Design the foot of a vertical slide: it joins the upright back plate to a moving saddle and holds the screw's lower bearing. Measure from the screw's axis and the foot's upper face.

- Back plate: 16 mm thick, front face 30 mm behind the axis. Its lower edge has, at mid-thickness, M8 threads at ±20 and ±60 mm and 5 mm dowels at ±46.
- Bearing: KFL001 on the upper face, rim 38 mm, M6 bolts 48 mm apart across the slide. It guides the screw only sideways.
- Saddle, below: M6 threads at ±62 mm, 56 and 80 mm behind the axis; 5 mm dowels at ±40, 68 mm behind. The finished column is screwed to it from above.

Dowels stand 5 mm proud; their pitch scatters by ±0.04. If the motor stalls, 1,357 N lifts the tool 35 mm in front of the axis. Chips collect here. 300 a year.

The column goes on as a finished unit, so its fixing screws must lie where a key can reach them: behind the back plate. That makes the foot 120 mm deep, from 30 mm in front of the axis to 90 behind. It is 150 mm wide and 15 thick, milled from 6061-T6 plate in two set-ups.

A stall tips it about its rear edge with 1,357 N × 125 mm = 170 N m. Four M6 at 5 kN, 34 and 10 mm from that edge, resist 440 N m.

The M8 heads are sunk 8.5 mm into the underside, so the foot lies flat on the saddle. A recess of 38.1 x 1.5 mm centres the bearing, and a 32 mm bore goes on through the plate. Each dowel pair gets one round hole and one slot, which takes up the scatter in pitch.

CAD program (build123d, mm):

```python
"""Bottom plate, drawn upside down about the screw's axis: z = 0 is its upper face in use, so lower(0) is that face,
z = 15 is the underside on the saddle, and y points to the front."""

import math
from build123d import *

def grid(dx, dy, x=0, y=0):
    """The four corners of a rectangle dx by dy about (x, y)."""
    return [(x + i * dx / 2, y + j * dy / 2) for i, j in ((-1, -1), (1, -1), (1, 1), (-1, 1))]


def row(pitch, count, y=0):
    """Evenly spaced places along x, centred on x = 0."""
    return [((k - (count - 1) / 2) * pitch, y) for k in range(count)]


def polar(radius, angle):
    return radius * math.cos(math.radians(angle)), radius * math.sin(math.radians(angle))


EDGE = 0.5  # chamfer round both faces of a plate
CORNER = 1  # radius of a plate's corners
LEAD_IN = 0.3  # chamfer of the dowel holes, the bearing's recess and the bore
PITCH = {3: 0.5, 4: 0.7, 5: 0.8, 6: 1, 8: 1.25}  # ISO coarse threads
CLEAR = {3: 3.4, 4: 4.5, 5: 5.5, 6: 6.6, 8: 9}  # ISO 273 clearance holes
RUN_OUT = 3  # pitches of core hole under a blind thread
COUNTERBORE = {5: 10.4, 6: 10.4, 8: 15}  # one size takes M5 and M6 heads
SINK = {5: 5.5, 6: 6.5, 8: 8.5}  # usual depth of a counterbore
DOWEL_D = 5
DOWEL_DEPTH = 7
DOWEL_SLOT_L, DOWEL_SLOT_W = DOWEL_D + 1, DOWEL_D + 0.03  # for the second dowel of each pair, along the line through both
END_T = 15
AXIS_H = 30  # from the back plate's front face to the screw's axis
PASSAGE = 32  # bore through the plate, below the bearing
FLANGE_BOLTS = row(48, 2)
FLANGE_W = 38
FLANGE_EAR = 15
EAR_ROOT = 30
SEAT_D, SEAT_DEPTH = FLANGE_W + 0.1, 1.5  # bored recess in an end plate, which centres the flange by its round rim
SEAT_EAR_R = FLANGE_EAR / 2 + 0.3  # room for the ears
EAR_SLOPE = math.degrees(math.atan2((EAR_ROOT - FLANGE_EAR) / 2, FLANGE_BOLTS[1][0]))
COLUMN_W = 150
BACK_T = 16  # with four M8 at 12 kN in each edge, the joints stay shut up to 120 N m
Z_END_SCREWS = (-60, -20, 20, 60)
BOTTOM_PINS, TOP_PINS = (-46, 46), (-40, 40)  # unlike, so that the ends cannot be swapped
BACK_LINE = -AXIS_H - BACK_T / 2  # middle of the back plate from the Z screw
BOTTOM_DEPTH = 120  # reaches behind the back plate, where it is screwed to the saddle
FOOT_LINE = -68  # from the Z screw
FOOT_SCREWS = grid(124, 24, y=FOOT_LINE)
FOOT_DOWELS = row(80, 2, FOOT_LINE)
BACK_SCREWS = [(x, BACK_LINE) for x in Z_END_SCREWS]
BOTTOM_DOWELS, TOP_DOWELS = [[(x, BACK_LINE) for x in pins] for pins in (BOTTOM_PINS, TOP_PINS)]
HIGH = (Align.CENTER, Align.CENTER, Align.MAX)


def plate(length, width, thickness, y=0, z=0, corner=CORNER):
    with BuildPart() as blank:
        with BuildSketch(Plane.XY.offset(z)):
            with Locations((0, y)):
                RectangleRounded(length, width, corner)
        extrude(amount=thickness)
        levels = blank.edges().group_by(Axis.Z)
        chamfer(levels[0] + levels[-1], EDGE)
    return blank.part


def on(face, spots):
    return Locations(*[face.location * Pos(x, y) for x, y in spots])


def upper(z):
    return Plane.XY.offset(z)


def lower(z):
    """The underside at height z. Its y runs against the piece's, which turned() undoes."""
    return Plane((0, 0, z), x_dir=(1, 0, 0), z_dir=(0, 0, -1))


def turned(spots):
    return [(x, -y) for x, y in spots]


def counterbored(face, spots, size, sink=None):
    with on(face, spots):
        CounterBoreHole(CLEAR[size] / 2, COUNTERBORE[size] / 2, sink or SINK[size])


def tapped(face, spots, size, depth=None):
    with on(face, spots):
        Hole(size / 2, depth)
        if depth:
            Hole((size - PITCH[size]) / 2, depth + RUN_OUT * PITCH[size])


def reamed(face, spots, d, depth=None, lead=LEAD_IN):
    with on(face, spots):
        Hole(d / 2, depth)
        Cone(d / 2, d / 2 + lead, lead, align=HIGH, mode=Mode.SUBTRACT)


def dowel_slot(face, spot):
    """Clocks a piece about its first dowel, and leaves the distance between the two dowels free."""
    with BuildSketch(face) as slot:
        with Locations(spot):
            SlotOverall(DOWEL_SLOT_L, DOWEL_SLOT_W)
    extrude(slot.sketch, amount=-DOWEL_DEPTH, mode=Mode.SUBTRACT)
    with BuildSketch(face) as mouth:
        with Locations(spot):
            SlotOverall(DOWEL_SLOT_L + 2 * LEAD_IN, DOWEL_SLOT_W + 2 * LEAD_IN)
    extrude(mouth.sketch, amount=-LEAD_IN, taper=45, mode=Mode.SUBTRACT)


def dowel_pair(face, spots):
    """A reamed hole and a slot, for two dowels that stand in the mating piece along the face's x."""
    reamed(face, spots[:1], DOWEL_D, DOWEL_DEPTH)
    dowel_slot(face, spots[1])


def ear_room(radius):
    """Corners of the lozenge that touches a circle of this radius about each of the bearing's bolts."""
    ear = FLANGE_BOLTS[1][0]
    x, y = polar(radius, 90 - EAR_SLOPE)
    side = [(ear + x, -y), (ear + x, y), (0, y + (ear + x) * math.tan(math.radians(EAR_SLOPE)))]
    return side + [(-u, -v) for u, v in side]


def bearing_seat():
    """The recess that centres a KFL001, the screw's passage and the bearing's two threads in an end plate."""
    reamed(lower(0), [(0, 0)], SEAT_D, SEAT_DEPTH)
    with BuildSketch() as ears:
        Polygon(*ear_room(SEAT_EAR_R), align=None)
        with Locations(*FLANGE_BOLTS):
            Circle(SEAT_EAR_R)
    extrude(ears.sketch, amount=SEAT_DEPTH, mode=Mode.SUBTRACT)
    reamed(lower(SEAT_DEPTH), [(0, 0)], PASSAGE)
    tapped(lower(SEAT_DEPTH), FLANGE_BOLTS, 6)


with BuildPart() as bottom:
    add(plate(COLUMN_W, BOTTOM_DEPTH, END_T, y=AXIS_H - BOTTOM_DEPTH / 2))
    bearing_seat()
    counterbored(upper(END_T), BACK_SCREWS, 8)
    dowel_pair(lower(0), turned(BOTTOM_DOWELS))
    counterbored(lower(0), turned(FOOT_SCREWS), 6)
    dowel_pair(upper(END_T), FOOT_DOWELS)

result = bottom.part
```
